- Closes a drone's motor pod from below and cools the speed controller inside, which loses a few per cent of the 700 W it passes in hover. Rotor wash blows past.
- Datum: motor axis at the cover's inner face; x points outward along the arm.
- Housing rim: 88 mm round, with a neck 47 wide reaching x −48. M3 threads at (±22, ±32). Gasket 3 mm wide.
- Controller: 66 x 38 mm, from x −30 to 36, on a 50 x 34 mm thermal pad centred at x 3. Its lamp shines down at the inner end.
- Lamp lens: 25 x 44 mm cup, bonded outside, centred at x −35.
- Folded, the pod is held by two jaws that close on a 9 mm round at (6, −30) with about 35 N. They come in sideways, from 5.2 mm below datum downward.
- Hosed down. 8,000 a year.

The cover is a heat sink, a lid and a catch, so it must conduct heat and have shape on one side. Die-cast A380 does both, and the fins, peg, window and holes all come out of the tool without machining.

The plate is 2.5 mm thick and follows the housing's outline. Its inner face is flat for the gasket and the thermal pad. Ten fins, 3 mm high at 6 mm pitch, run along the arm. They are cut back round the screw heads and beside the lens. On the peg's side they stop 8 mm short of its centre, because the jaws pass there at fin height.

The peg is 8 mm long and tapers by 1.5 degrees from 9.2 mm. It is cored out from inside, so that it doesn't leave a thick lump in the casting. The lamp's window is 19 x 32 mm, which leaves the lens a bonding border on every side.

CAD program (build123d, mm):

```python
"""Pod cover."""

import math
from functools import cache
from build123d import *

WALL = 3
DRAFT = 1
DIE_DRAFT = 2
CLEAR = {3: 3.4, 4: 4.5, 5: 5.5, 6: 6.6}
EDGE = 0.4
STOW_PEG = (6, -30)
STOW_PEG_D = 9
STOW_PEG_L = 8
POD_D = 88
POD_NECK = 47
CLAMP_TO = -48
COVER_SCREWS = [(x, y) for x in (-22, 22) for y in (-32, 32)]
COVER_T = 2.5
FIN_H = 3
FIN_PITCH = 6
FINS_D = 78
LENS_X = -35
LENS_L = 25
LENS_W = 44
Z = Vector(0, 0, 1)
CUT, KEEP = Mode.SUBTRACT, Mode.INTERSECT


def lean(angle, length=1):
    return length * math.tan(math.radians(angle))


def peg(at, way, d, length, draft=0):
    """A round boss or hole that starts with diameter d and narrows by its draft."""
    plane = Plane(at, z_dir=way)
    return Solid.make_cone(d / 2, d / 2 - lean(draft, length), length, plane) if draft else Solid.make_cylinder(d / 2, length, plane)


def block(x0, x1, y0, y1, z0, z1, draft=DRAFT):
    """A rectangular pad, rib or pocket that starts at z0 and narrows toward z1."""
    base = Face(Wire.make_polygon([(x0, y0, z0), (x1, y0, z0), (x1, y1, z0), (x0, y1, z0)][::1 if z1 > z0 else -1]))
    return Solid.extrude_taper(base, Z * (z1 - z0), draft) if draft else Solid.extrude(base, Z * (z1 - z0))


def pod_plan(z0, z1, wall, draft):
    """The pod's round housing with its neck toward the arm."""
    with BuildPart() as form:
        add(peg((0, 0, z0), Z * (z1 - z0), POD_D - 2 * wall, abs(z1 - z0), draft))
        add(block(CLAMP_TO + wall, 0, wall - POD_NECK / 2, POD_NECK / 2 - wall, z0, z1, draft))
    return form.part


@cache
def make_pod_cover():
    """The controller's heat sink, with a window for its lamp and the peg for the stowage clip."""
    with BuildPart() as fins:
        with GridLocations(0, FIN_PITCH, 1, 12):
            add(block(LENS_X + LENS_L / 2 + WALL, POD_D, -1.1, 1.1, -COVER_T, -COVER_T - FIN_H, 4))
        add(peg((0, 0, -COVER_T), -Z, FINS_D, FIN_H, 30), mode=KEEP)
        add([block(1.3 * x - 13, 1.3 * x + 13, y - 8, y + 8, -COVER_T - FIN_H, -COVER_T, 5) for x, y in COVER_SCREWS], mode=CUT)
        split(bisect_by=Plane.XZ.offset(-STOW_PEG[1] - FIN_PITCH), keep=Keep.BOTTOM)
    with BuildPart() as cover:
        add([pod_plan(0, -COVER_T, 0, DIE_DRAFT), fins.part])
        add(peg((*STOW_PEG, -COVER_T), -Z, STOW_PEG_D + 0.2, STOW_PEG_L, 1.5))
        chamfer(cover.edges().group_by(Axis.Z)[0], EDGE)
        add(peg((*STOW_PEG, 0), -Z, STOW_PEG_D / 2, STOW_PEG_L, 4), mode=CUT)
        add([peg((x, y, 0), -Z, CLEAR[3], COVER_T, -5) for x, y in COVER_SCREWS], mode=CUT)
        with BuildSketch():
            with Locations((LENS_X, 0)):
                RectangleRounded(LENS_L - 2 * WALL, LENS_W - 4 * WALL, WALL)
        extrude(amount=-COVER_T, taper=-5, mode=CUT)
    return cover.part


result = make_pod_cover()
```
